- Passes the front weight of an engine and its pumps to one rubber mount. The set rocks on its mounts.
- Datum: the crankshaft's axis at the flywheel housing's face; sizes are ahead, aside and below, in mm.
- Mount: 75 across, axis 115 ahead and 205 aside, top face 45 below. It has an M12 thread, 18 deep.
- Upright steel plate across the engine: its front face is 32 ahead and reaches 174 aside at this height.
- Upright steel rail along the pumps: its outer face is 79 aside, from 32 to 530 ahead and from 20 to 95 below.
- Hull wall: 254 aside.
- Load: 3.6 kN upward from the mount, jolts included.
- Oil and heat; 80 a year.

Two steel faces meet at a right angle beside the mount, so a flat plate set into that corner can be welded along both. I laser-cut it from 15 mm S355 and drill one 13.5 mm hole for the mount's screw.

The edge on the rail is 123 mm long and the edge on the cross plate 86 mm. From the second edge the outline runs at a slant to the tip, so the load has a short way into both. Even if the rail's edge worked alone, 3.6 kN on a 126 mm lever would give 454 Nm and 98 MPa.

The tip ends 30 mm beyond the hole, 19 mm from the hull wall, so the engine can rock without touching. Its corners are rounded by 20 mm. The plate's underside lies on the mount, and its top is still 10 mm below the rail's upper edge, which leaves room for a fillet weld.

The part in CadQuery (millimetres):

```python
"""Cradle foot.

x runs aside and -y ahead from the brief's datum; z is up, from the middle of the plate's thickness, 37.5 below the crankshaft's axis.
"""

import cadquery as cq

CLEAR = {3: 3.4, 4: 4.5, 5: 5.5, 6: 7, 8: 9, 10: 11, 12: 13.5, 16: 17.5}  # ISO 273
HEAVY = 12
SLAB = 15
THICK_WASHER = (13, 30, 6)
PUMP_PLATE_T = 20
MOUNT_X = 205
CRADLE_FOOT = (-115, -45)
PUMP_PAD = (58, -42, 138)  # the support boss on each side of a pump
CRADLE_X, CRADLE_BACK = PUMP_PAD[0] + THICK_WASHER[2], -PUMP_PLATE_T - HEAVY


root, tip, y = CRADLE_X + SLAB, MOUNT_X + 30, CRADLE_FOOT[0]
foot = (
    cq.Workplane("XY")
    .polyline([(root, CRADLE_BACK), (root, y - 40), (tip, y - 35), (tip, y + 30), (165, CRADLE_BACK)])
    .close()
    .moveTo(MOUNT_X, y)
    .circle(CLEAR[12] / 2)
    .extrude(SLAB / 2, both=True)
    .edges("|Z and >X")
    .fillet(20)
)

result = foot
```
